The right foot of a drone's inverted-V tail joins a sloping tail panel to the end of a boom. Axes in mm: x aft along the boom from the joint's mouth, u up the panel from the boom's axis.

1. The boom is a 30 mm tube and reaches x 60. Three 1.3 mm wires leave it for the panel.
2. The panel's spar, a 12 mm tube, starts at u 20, x 55, and leans 6° aft.
3. The panel's 1 mm skins start at u 95. There the section is symmetrical, from x 28 to 253. Its half thickness is 14.2 at x 76 and 13.2 at x 100, then falls straight to 1.3.
4. A hinge web crosses the panel, square to its inner face, the one inside the V. It starts at x 170.5 there and at x 169.4 at the outer face. The control surface behind it starts at u 96.5.
5. Load at 35 m/s: 37 N square to the panel and up to 6 N m of bending.
6. Rain and sun. 100 a year.

Two tubes meet here almost at right angles, inside a shape that changes from a round boom to a thin aerofoil. Sintered PA12 makes both sockets and the outer surface in one hollow piece.

The boom's socket is 30.3 mm in bore and 60 mm deep, with a chamfered mouth and a wall of at least 2.3 mm. Its bonded area is over 5,600 mm², ample for 6 N m.

The spar sits in a 12.3 mm bore, held at its foot and again at the top, about 75 mm apart. There 6 N m becomes a pair of forces of roughly 80 N. Between these places the walls are only 1.2 mm.

At the top a spigot reaches 10 mm under the skins, so that they lie flush and have a bonding face. It stops ahead of the hinge web. A tapering hollow behind the boom's socket leads the wires up into the panel.

The model, in CadQuery:

```python
"""Tail root right. x runs aft from the joint's mouth, u runs along -y, and the panel's inner face is at -z.

The left root is drawn first, with u along +y, and is then mirrored.
"""

import math
import cadquery as cq

BOND = 0.12  # glue line
SOCKET_PLAY = 0.3  # of a tube that is bonded into sintered nylon
LEAD_IN = 0.6  # chamfer of sockets
SKIN = 1  # wing and tail skins
EDGE = 1.3  # half of the trailing edge's thickness
FLANK = (0.078, 0.32, 0.13, 0.05)  # slope of the flat, where it starts, two shape factors
SPIGOT, BUTT = 10, 0.15  # lap of a skin over a nylon end piece, and the gap at its end
BOOM_D = 30
TAIL_SOCKET = 60
TAIL_SPAN = 607
TAIL_LE, TAIL_TE, TAIL_SKIN = (18, 83), 253, (95, 545)
TAIL_BODY = [(0, 17.5, 17.5), (60, 18.2, 18.2), (120, 17.5, 15.5), (180, 15.5, 9.5), (225, 13.5, 4.8), (243, 10.5, 3), (251, 6, 2.2), (254, 2, 1.8)]  # round the socket: x, half height, half thickness
TAIL_SPAR_D = 12
TAIL_SPAR_BACK = 35
TAIL_SPAR = (20, 572)
HINGE_WEB_X = -9.5
WEB_T = 3
RUDDER_CHORD = 70
RUDDER_FROM = 96.5


def rod(d, start, end):
    along = end - start
    return cq.Workplane(cq.Plane(start, normal=along)).circle(d / 2).extrude(along.Length)


def seat_bore(d, depth):
    """A bore along x with a lead-in chamfer at its mouth."""
    r = d / 2
    return (
        cq.Workplane("XY")
        .polyline([(-LEAD_IN, 0), (-LEAD_IN, r + 2 * LEAD_IN), (LEAD_IN, r), (depth, r), (depth, 0)])
        .close()
        .revolve(360, (0, 0, 0), (1, 0, 0))
    )


def mix(a, b, share):
    return a + (b - a) * share


def bezier(points, t):
    while len(points) > 1:
        points = [mix(u, v, t) for u, v in zip(points, points[1:])]
    return points[0]


def faired(rows, x):
    """The row at x, on curves that pass through the given rows and never overshoot them."""
    rates = [[(v - u) / (b[0] - a[0]) for u, v in zip(a, b)] for a, b in zip(rows, rows[1:])]
    slopes = [rates[0], *([2 * p * q / (p + q) if p * q > 0 else 0 for p, q in zip(a, b)] for a, b in zip(rates, rates[1:])), rates[-1]]
    if x >= rows[-1][0]:
        return rows[-1]
    k = max(sum(r[0] <= x for r in rows) - 1, 0)
    h = rows[k + 1][0] - rows[k][0]
    t = (x - rows[k][0]) / h
    return [bezier([a, a + h * p / 3, b - h * q / 3, b], t) for a, b, p, q in zip(rows[k], rows[k + 1], slopes[k], slopes[k + 1])]


def stations(start, end):
    count = max(round((end - start) / 18), 8)
    return [mix(start, end, math.sin(math.pi / 2 * k / count) ** 2) for k in range(count + 1)]


def leading_edge(y):
    return mix(*TAIL_LE, y / TAIL_SPAN)


def on_flat(x, wall=0.0):
    return (x, FLANK[0] * (TAIL_TE - x) + EDGE - wall)


def foil(y, wall=0.0):
    """The tail's aerofoil at y, wall inside its surface: a curve from the nose and a flat on each side."""
    le = leading_edge(y)
    chord = TAIL_TE - le
    _, flat, knee, nose = FLANK
    curve = [
        (le + wall, 0),
        (le + 0.002 * chord + wall, nose * chord - wall),
        on_flat(le + knee * chord, wall),
        on_flat(le + flat * chord, wall),
    ]
    x, z = on_flat(TAIL_TE - wall, wall)
    under = [(u, -v) for u, v in reversed(curve)]
    return (
        cq.Workplane("XZ", origin=(0, y, 0))
        .bezier(curve)
        .lineTo(x, z)
        .lineTo(x, -z)
        .lineTo(*under[0])
        .bezier(under)
        .wire()
        .val()
    )


def panel(start, end, wall=0.0):
    return cq.Workplane(obj=cq.Solid.makeLoft([foil(start, wall), foil(end, wall)], True))


# A frame on the flat underside: z points inward, and y along the trailing edge
RUDDER = cq.Plane(
    origin=(TAIL_TE - RUDDER_CHORD, RUDDER_FROM, -on_flat(TAIL_TE - RUDDER_CHORD)[1]),
    xDir=(1, 0, FLANK[0]),
    normal=(-FLANK[0], 0, 1),
)


def ahead_of_web(gap=0):
    length = 300 + HINGE_WEB_X - WEB_T - 0.05
    return cq.Workplane(RUDDER).moveTo(-300 - gap, 0).box(length, 400, 120, centered=(False, True, True))


def tail_spar(y):
    return cq.Vector(leading_edge(y) + TAIL_SPAR_BACK, y, 0)


def make_tail_root_left():
    top, r = TAIL_SKIN[0] - BUTT, BOOM_D / 2

    room = (
        panel(4, top - 1.2, 1.2)
        .intersect(cq.Workplane("XY").box(TAIL_TE - 25, 200, 60, centered=(False, False, True)))
        .union(panel(top - 2, top + SPIGOT + 1, SKIN + 1.6).intersect(ahead_of_web(2)))
        .cut(cq.Workplane("YZ").circle((BOOM_D + 5.4) / 2).extrude(TAIL_SOCKET + 2))
        .union(cq.Workplane(obj=cq.Solid.makeCone(r - 2, 6, 130, cq.Vector(TAIL_SOCKET, 0, 0), cq.Vector(1, 0, 0))))
    )
    for y in (TAIL_SPAR[0] - 3, top - 2):
        room = room.cut(rod(30, tail_spar(y), tail_spar(y + 10)))

    sections = [
        cq.Workplane("YZ", origin=(x, 0, 0)).ellipse(*faired(TAIL_BODY, x)[1:]).val()
        for x in stations(0, TAIL_BODY[-1][0])
    ]
    return (
        cq.Workplane(obj=cq.Solid.makeLoft(sections))
        .union(panel(0, top))
        .union(panel(top - 1, top + SPIGOT, SKIN + BOND).intersect(ahead_of_web()))
        .cut(room)
        .cut(seat_bore(BOOM_D + SOCKET_PLAY, TAIL_SOCKET + 0.1))
        .cut(rod(TAIL_SPAR_D + SOCKET_PLAY, tail_spar(TAIL_SPAR[0] - 0.2), tail_spar(top + SPIGOT + 2)))
    )


part = make_tail_root_left()

result = part.mirror("XZ")
```
